In the middle of a ball hopper, something has to cover the wheel's hub, turn with it and send 20 mm balls outward to the pockets without letting them bridge.

Heights are from the wheel's top face. The pockets begin at radius 51.5. The hub has a flange 58 mm across with its top at +3, a 29 mm body up to +19 and a 14 mm boss up to +32. Four 2.9 mm tapping screws at radius 25 come up through the flange and project 7 mm. After your piece is on, a 9 mm washer and an M3 screw must still be fitted on top of the boss from above.

A fixed shield stands over part of the wheel, inner face at radius 50.5, from +3 to +28. The balls weigh 12 N at most and are soft. 40 a year.

Balls roll off a slope of about 44 degrees, which also gives the height to clear the boss: 100 mm across at the foot, with its top 42 mm above the wheel. The foot ends 1.5 mm inside the pockets and just clear of the wheel.

The load is small, so the sloping skin is only 1.3 to 1.6 mm thick. Hollow, with bosses inside and ribs outside, it suits sintered PA12 at 40 a year. Four 7 mm bosses stand on the hub's flange, with 2.3 mm pilot holes 9 mm deep for the screws, so none of the four shows in the hopper. A 10 mm hole at the top passes the washer, the screw and its driver.

Three ribs, 3 mm thick and nearly 3 mm proud, stir the balls against bridging. They end at a radius of about 30 mm, so more than a ball's width remains to the shield and nothing is pinched.

CAD program (CadQuery, mm):

```python
"""Cone. It covers the hub and sheds the balls onto the pockets; three ribs stir them, too high up to pinch one against the shield. The wheel's top face is at z = 51."""

import cadquery as cq

PILOT = 2.3
BOSS_D = 7
DECK_H = 29
DECK_T = 2.5
WHEEL_T = 18
WHEEL_GAP = 1.5
WHEEL_H = DECK_H + DECK_T + WHEEL_GAP
WHEEL_TOP = WHEEL_H + WHEEL_T
WHEEL_SCREW_R = 25
CONE_R, CONE_TOP, CONE_TIP, CONE_WALL, CONE_HOLE, STIR_H = 50, 93, 8, 1.2, 10, 4
HUB_FLANGE = (58, 3)


def bosses(diameter, start, end):
    """Round bosses between two levels, on the wheel's screw circle."""
    return (
        cq.Workplane("XY", origin=(0, 0, start))
        .polarArray(WHEEL_SCREW_R, 45, 360, 4)
        .circle(diameter / 2)
        .extrude(end - start)
    )


def turned(profile):
    """A body of revolution about z from its (radius, height) corners."""
    return cq.Workplane("XZ").polyline(profile).close().revolve(360, (0, 0, 0), (0, 1, 0))


skirt, seat = WHEEL_TOP + 0.4, WHEEL_TOP + HUB_FLANGE[1]
outside = [(CONE_HOLE / 2, CONE_TOP), (CONE_TIP, CONE_TOP), (CONE_R, skirt + 1), (CONE_R, skirt)]
inside = [
    (CONE_R - CONE_WALL, skirt),
    (CONE_TIP, CONE_TOP - 1.5 * CONE_WALL),
    (CONE_HOLE / 2, CONE_TOP - 1.5 * CONE_WALL),
]

cone = (
    bosses(BOSS_D, seat, CONE_TOP)
    .intersect(turned([*outside, (CONE_HOLE / 2, skirt)]))
    .union(turned([*outside, *inside]))
    .cut(bosses(PILOT, seat, seat + 9))
)

rib = (
    cq.Workplane("XZ")
    .polyline([
        (13, CONE_TOP - 6),
        (16, CONE_TOP - 8 + STIR_H),
        (26, CONE_TOP - 17.5 + STIR_H),
        (30, CONE_TOP - 22.5),
    ])
    .close()
    .extrude(1.5, both=True)
)
for angle in (0, 120, 240):
    cone = cone.union(rib.rotate((0, 0, 0), (0, 0, 1), angle))

result = cone
```
